In each pole of a hand-operated circuit breaker, this link carries the push of the handle's crank to a catch that closes the contacts. Sideways positions are measured left from the pole's middle.
- Two eyes, one in the crank and one in the catch: 1.92 mm bore, 5.51 mm between centres. Both are 3 mm thick and lie from 7.6 to 10.6 mm left.
- Both eyes turn on the link as the handle swings 62°.
- Push along the line of centres: about 46 N (estimate, to be tested).
- Room: from the case floor, 12 mm left, to a rib of the cover, 4.15 mm left.
- Put in by hand from the right, with the case open; the closed cover must be all that keeps it in.
- Indoors, never serviced.
- 400,000 a year.

Two pivots only 5.5 mm apart, loaded from one side, can be had from a single bent wire. The link is a U of 1.8 mm stainless 304 wire whose legs are the pivot pins, so there is nothing to rivet or clip. The wire has 0.06 mm of play a side in each eye.

The legs stand 5.51 mm apart and are bent at 2.4 mm centre-line radius. The bends end just where the eyes begin, so only straight wire turns in the bores. The legs pass through and stand out by 1 mm.

The bridge lies 3.9 mm to the side of the eyes' middle, so the push bends it: 46 × 3.9 / (π × 1.8³/32) = 313 MPa, which hard-drawn wire carries.

Once the cover is on, its rib stands 0.15 mm from the bridge. The link cannot lift out of its eyes and needs no heads or rings.

CAD program (OpenSCAD, mm):

```openscad
// Link. The origin is where the axis of the crank's leg meets the bridge's centre line,
// 5.2 mm left of the pole's middle; the legs point left, along -z.

$fn = 96;

HANDLE_AT = [-9.3, 56.2];
CATCH_AT = [3.05, 50.75];
CATCH_EYE = [-8.15, -0.45];
CRANK_R = 5.4;
CRANK_ANGLE = -5.5;
LINK_D = 1.8;
LINK_R = 2.4;
LINK_LEG = 6.4;
eps = 0.01;

function turned(centre, x, y, angle) =
    centre + [x * cos(angle) - y * sin(angle), x * sin(angle) + y * cos(angle)];

CRANK_AT = turned(HANDLE_AT, CRANK_R, 0, CRANK_ANGLE);
LINK = CATCH_AT + CATCH_EYE - CRANK_AT;
LINK_LENGTH = norm(LINK);

// A leg and its bend, with the centre of the bend at the origin
module leg() {
    rotate([90, 0, 0])
        rotate_extrude(angle = 90)
            translate([LINK_R, 0])
                circle(d = LINK_D);
    translate([LINK_R, 0, LINK_R - LINK_LEG])
        cylinder(d = LINK_D, h = LINK_LEG - LINK_R + eps);
}

union() {
    translate([LINK_R, 0, -LINK_R])
        mirror([1, 0, 0])
            leg();
    translate([LINK_LENGTH - LINK_R, 0, -LINK_R])
        leg();
    translate([LINK_R - eps, 0, 0])
        rotate([0, 90, 0])
            cylinder(d = LINK_D, h = LINK_LENGTH - 2 * LINK_R + 2 * eps);
}
```
